A motion platform's leg turns in bearing plates, each screwed behind a 4 mm sheet cheek. This part fills the space between plate and cheek. Datum: the pivot axis; x runs level toward the middle of the machine's side, z up.

- The gap between the faces is 4 mm.
- Screws pass from the cheek into the plate: M6 at (6, 22) and (-33, -14), M8 at (-21, -56).
- A bush 18.05 mm across stands 1 mm out of the plate at (0, 0). A 3 mm spring pin stands at (-22, -33).
- Two curved slots in the cheek, between 23 and 31 mm diameter round the pivot, must look closed from outside.
- The joint passes 1,630 N from plate to cheek by friction.
- The part must stay on its plate while the leg is being fitted.
- The cheek is flat only as far as x = -62 and down to z = -78.
- Indoors; 1,440 a year.

The part is squeezed between two flat faces, so a flat blank of 4 mm S235 does the job: laser-cut, with the pin's hole drilled. It is powder-coated blue, because it shows through the cheek's slots, but stays bare where it is clamped. Paint there would creep and let the screws go slack. At a friction of 0.15, 1,630 N needs 1,630 / 0.15 = 10.9 kN of clamping from the three screws together.

The centre hole is 18.4 mm. It sits on the bush's 18.05 mm end and stays inside the slots' 23 mm inner edge, so both slots are fully backed. The 3 mm hole takes the spring pin, which stops the part turning and holds it during assembly. The screw holes are clear, 6.6 and 9 mm, so the screws locate nothing.

The outline runs round all three screws and ends at x = -62, where the cheek's flat ends. Its lowest edge, at z = -70, stays 8 mm above the end of the flat.

The model, in CadQuery:

```python
"""Cheek spacer, drawn flat about the pivot axis: y here is the brief's z, and the thickness lies half to each side of z = 0."""

import cadquery as cq

CLEAR = {3: 3.4, 4: 4.5, 5: 5.5, 6: 6.6, 8: 9, 10: 11}
LUG = ((41, 14), (5, 39), (-62, -31))  # about the pivot
LUG_RADIUS = 24
LUG_ROOT = ((-62, -45), (-37, -70), (-8, -70))
LUG_ROOT_RADIUS = 8
LUG_SCREWS = (((6, 22), 6), ((-33, -14), 6), ((-21, -56), 8))
T_CHEEK_SPACER = 4
SPACER_HOLE = 18.4
ROLL_PIN = (3, 1.8, 12)
CHEEK_PIN_AT = (-22, -33)

spacer = (
    cq.Workplane("XY")
    .polyline([*LUG, *LUG_ROOT])
    .close()
    .extrude(T_CHEEK_SPACER / 2, both=True)
)
spacer = spacer.edges("|Z").edges(">X or >Y").fillet(LUG_RADIUS)
spacer = spacer.edges("|Z").edges("<Y").fillet(LUG_ROOT_RADIUS)

spacer = (
    spacer.faces(">Z")
    .workplane(origin=(0, 0, 0))
    .pushPoints([(0, 0)])
    .hole(SPACER_HOLE)
    .pushPoints([CHEEK_PIN_AT])
    .hole(ROLL_PIN[0])
)
for at, size in LUG_SCREWS:
    spacer = spacer.pushPoints([at]).hole(CLEAR[size])

result = spacer
```
